Fire water climbs the side of a crawler to a swivel joint near its top. This pipe brings it there from an elbow beside the tank.

Work in one plane, from the centre of the joint's inlet: y outboard, s down the machine's side.

- The inlet faces inboard, toward −y, and has a weld end of 76.1 × 3 mm.
- The elbow's weld end, also 76.1 mm, is at (90, 941) and faces up, against s.
- The hull wall is at y −185.
- Below s 410 a tank fills the space from the hull wall out to y −12.
- A support pad on the hull wall reaches from s 132 to 212. The pipe needs a straight length there.
- Flow 48 l/s, pressure up to 16 bar. The pipe must drain downward.
- Wet, with frost and heat from fires.

Twenty a year.

Welded joints would roughen the bore and could leak, so the run is a single stainless tube, 76.1 × 3 mm, bent in one plane. At 16 bar its wall sees 20 MPa. The water runs at 12 m/s.

Every bend has a radius of 115 mm, 1.5 times the diameter, so one set of bending tools makes them all. After a 10 mm straight at the joint, a 90° bend turns the pipe down, 125 mm inboard of the inlet. That leaves 22 mm to the hull wall.

A straight of 115 mm follows, from s 115 to 230, and covers the support pad.

Two opposite 60° bends then carry the pipe outward above the tank. It comes down beside the tank with 64 mm between them, in line with the elbow. The last straight is about 455 mm long.

Beyond the first bend every length slopes down, so the pipe empties itself.

CAD program (build123d, mm):

```python
"""Feed pipe, from the centre of the joint's inlet: x points inboard, against the brief's y, and y is the brief's s."""

import math
from collections import namedtuple
from itertools import pairwise
from build123d import *

LIFT_PIVOT = (-1380, 1400)
PLATFORM_PIVOT = (-130, 725)
SwivelJoint = namedtuple("SwivelJoint", "d wall housing length bend")
RISER_X = -1485
INLETS_Z = (490, 620, 750)
INLET_TO = 219
LINE_JOINT = SwivelJoint(76.1, 3, 94, 36, 42)
LINE_BEND = 115
LINE_Y = 780
LINE_D, LINE_WALL, LINE_OFFSET = LINE_JOINT.d, LINE_JOINT.wall, (105, 32)  # offset: from the lift's pivots to the swivel joints, forward and up
LINE_PIVOT, LINE_END = [(x + LINE_OFFSET[0], z + LINE_OFFSET[1]) for x, z in (LIFT_PIVOT, PLATFORM_PIVOT)]
JOINT_NECK = 5
JOINT_Y = LINE_Y - LINE_JOINT.bend - JOINT_NECK - LINE_JOINT.length
TEE_ARM = 76
CROSSOVER_AT = (RISER_X - INLET_TO + TEE_ARM, INLETS_Z[0])
GROOVE_END = 25
GROOVE_GAP = 2
FEED_COUPLING_Y = 711
FEED_ELBOW = (90, 50)
ELBOW_LEG = 15
FEED_Y = 572
FEED_KNEE = 296
FEED_SLANT = 60


def polar(r, degrees, about=(0, 0)):
    return about[0] + r * math.cos(math.radians(degrees)), about[1] + r * math.sin(math.radians(degrees))


def slope_of(a, b):
    return math.degrees(math.atan2(b[1] - a[1], b[0] - a[0]))


def annulus(outside, inside):
    Circle(outside / 2)
    Circle(inside / 2, mode=Mode.SUBTRACT)


def bent_path(moves):
    """The centre line of a pipe or wire in the XY plane, from the origin along +x. A move is a length, or (degrees to the left, radius)."""
    at, heading, edges = (0, 0), 0, []
    for move in moves:
        if isinstance(move, tuple):
            angle, r = move
            across = heading + math.copysign(90, angle)
            middle, end = (polar(-r, across + angle * share, polar(r, across, at)) for share in (0.5, 1))
            edges.append(Edge.make_three_point_arc(at, middle, end))
            heading += angle
        else:
            end = polar(move, heading, at)
            edges.append(Edge.make_line(at, end))
        at = end
    return Wire(edges)


def moves_through(corners, r, trims):
    """The moves of a pipe that is bent at its corners, and ends so much short of the first and the last."""
    runs = [(math.dist(a, b), slope_of(a, b)) for a, b in pairwise(corners)]
    turns = [b - a for (_, a), (_, b) in pairwise(runs)]
    cuts = [trims[0], *(r * math.tan(math.radians(abs(turn) / 2)) for turn in turns), trims[1]]
    lengths = [length - before - after for (length, _), (before, after) in zip(runs, pairwise(cuts))]
    return [move for length, turn in zip(lengths, turns) for move in (length, (turn, r))] + lengths[-1:]


FEED_OUT_Y = FEED_COUPLING_Y + GROOVE_GAP / 2 + GROOVE_END + FEED_ELBOW[1]
FEED_CORNERS = [(JOINT_Y, 0), (FEED_Y, 0), (FEED_Y, FEED_KNEE), (FEED_OUT_Y, FEED_KNEE + (FEED_OUT_Y - FEED_Y) / math.tan(math.radians(FEED_SLANT))),
                (FEED_OUT_Y, math.dist(LINE_PIVOT, CROSSOVER_AT))]  # distance from the machine's middle, where the joint's inlet is at 697, and the brief's s
FEED_PIPE = moves_through([(-y, along) for y, along in FEED_CORNERS], LINE_BEND, (0, FEED_ELBOW[1] + ELBOW_LEG))
moves = FEED_PIPE
d = LINE_D
wall = LINE_WALL

with BuildPart() as part:
    with BuildSketch(Plane.YZ):
        annulus(d, d - 2 * wall) if wall else Circle(d / 2)
    sweep(path=bent_path(moves))

result = part.part
```
